- One of 40 equal resistor elements in series, which together make 10 ohm within 10%.
- Duty: 400 A for 10 s, with at most 760 K rise. The resistance should hardly change as it heats.
- Datum: middle of the element, x across, y up.
- It hangs upright on two rods in 16 mm insulating sleeves, at x = ±258, y = 121. One rod can slide outward.
- Spacers 20 mm long and up to 36 mm in diameter clamp it there on both sides.
- Links 30 mm high and 3 mm thick are welded to its faces, centred at y = 121 and with their outer edges at x = ±282. The current enters at one side and leaves at the other.
- Slotted guides hold the upper and lower edges. The slots are 5 mm wide and end at y = ±155.
- Still air, rising when warm. 4,800 a year.

Each element owes 0.25 ohm. In FeCrAl, which changes by only a few per cent when hot, a strip of 12 x 2.5 mm needs about 5.35 m: 5.35 x 1.39 / 30 = 0.248 ohm. At 13.3 A/mm² it rises by about 580 K in 10 s.

To hold that length in a flat sheet I cut 19 slots from alternate edges, which leaves 20 legs in a body 468 x 290 mm. The turns are 20 mm deep, so that current crowding round the slot ends adds little heat, and the slot ends are round. The outermost slots open at the top, beside the ears, so that the outer legs carry current too. Each ear is 48 mm square with a 17 mm hole, room for the 36 mm spacer and the weld.

A blanking die would cut 12 m of edge at once: 12,000 x 2.5 x 570 N/mm² = 17 MN. A turret punch with one obround tool does it in steps.

The model, in CadQuery:

```python
"""Grid. Slots from alternate edges leave one long strip; its turns are wider, and so hardly hotter than its legs. Each ear hangs on a sleeved rod."""

import cadquery as cq

LEGS = 20
STRIP = 12
SLOT = 12
BRIDGE = 20
GRID_T = 2.5
GRID_H = 290
EAR = 48
LEG_PITCH = STRIP + SLOT
GRID_W = LEGS * LEG_PITCH - SLOT
ROD_X = (GRID_W + EAR) / 2
ROD_Z = (GRID_H - EAR) / 2
EAR_TIP = GRID_W / 2 + EAR
STACK_BORE = 17

EAR_Z = ROD_Z - EAR / 2
GRID_SIDE = [(GRID_W / 2, -GRID_H / 2), (GRID_W / 2, EAR_Z), (EAR_TIP, EAR_Z), (EAR_TIP, GRID_H / 2)]
GRID_OUTLINE = GRID_SIDE + [(-x, y) for x, y in reversed(GRID_SIDE)]
GRID_SLOTS = [((i - LEGS / 2) * LEG_PITCH, 1 if i % 2 else -1) for i in range(1, LEGS)]  # x, and the edge it opens to: the outer ones open at the ears, so that every leg carries

# the inner corners under the ears
EAR_CORNERS = cq.selectors.BoxSelector(
    (-GRID_W / 2 - 1, EAR_Z - 1, 0), (GRID_W / 2 + 1, EAR_Z + 1, GRID_T)
)

plate = (
    cq.Workplane("XY")
    .polyline(GRID_OUTLINE)
    .close()
    .extrude(GRID_T)
    .edges("|Z")
    .edges(EAR_CORNERS)
    .fillet(SLOT / 2)
)

slots = (
    cq.Workplane("XY")
    .pushPoints([(x, s * BRIDGE) for x, s in GRID_SLOTS])
    .slot2D(GRID_H, SLOT, 90)
    .extrude(GRID_T)
)

bores = (
    cq.Workplane("XY")
    .pushPoints([(-ROD_X, ROD_Z), (ROD_X, ROD_Z)])
    .circle(STACK_BORE / 2)
    .extrude(GRID_T)
)

result = plate.cut(slots).cut(bores)
```
